A flat frame that carries six gel combs needs a grip along its rear. The grip stands on the frame's top face, which is the datum. The frame is open in the middle and offers a seat 5 mm wide at each side, from 74.3 to 87 mm off the centre. A loose cover sheet, 154 mm wide and 1.5 mm thick, slides in under it and must be held down there. Pulling the combs out of a set gel takes up to 7 N. When the kit is stored, the tank's lid lies on this grip and on two knobs at the front whose tops are 13.5 mm high, and it should lie level. The tank is 174.6 mm wide inside.

A plain upright strip of 5 mm acrylic does it, routed because its feet are cemented. It is 13.5 mm high, the same as the knobs, so the lid lies level.

An arch in the lower edge, 158 mm wide and 1.8 mm high, lets the cover in with 2 mm at each side and 0.3 mm above. That leaves a foot 8 mm long at each end. Together they have 80 mm² of cement, which 7 N loads with only about 0.09 MPa.

If one hand pulls with all 7 N in the middle, the strip sees about 7 x 166 / 4 = 290 N mm. The 11.7 mm left above the arch takes that at under 3 MPa. The arch's corners have a 1.5 mm radius.

The part in CadQuery (millimetres):

```python
"""Rail. The frame's rear grip; it stands on the seats at the frame's sides, and the cover slides under it.

Drawn lying flat: Y is up, with the frame's top face at y = 0, and Z is the strip's thickness.
"""

import cadquery as cq

GEL_W = 170
PLAY = 0.3
CHEEK_T = 2
TRAY_W = GEL_W + 2 * CHEEK_T
KNOB_H = 12
COVER_W, COVER_T = 154, 1.5
RAIL_T = 5
RAIL_H = COVER_T + KNOB_H
ARCH_W, ARCH_H, ARCH_R = COVER_W + 4, COVER_T + PLAY, 1.5

arch = (
    cq.Workplane("XY")
    .box(ARCH_W, 2 * ARCH_H, RAIL_T, centered=(True, True, False))
    .edges("|Z")
    .fillet(ARCH_R)
)

rail = (
    cq.Workplane("XY")
    .box(TRAY_W, RAIL_H, RAIL_T, centered=(True, False, False))
    .cut(arch)
)

result = rail
```
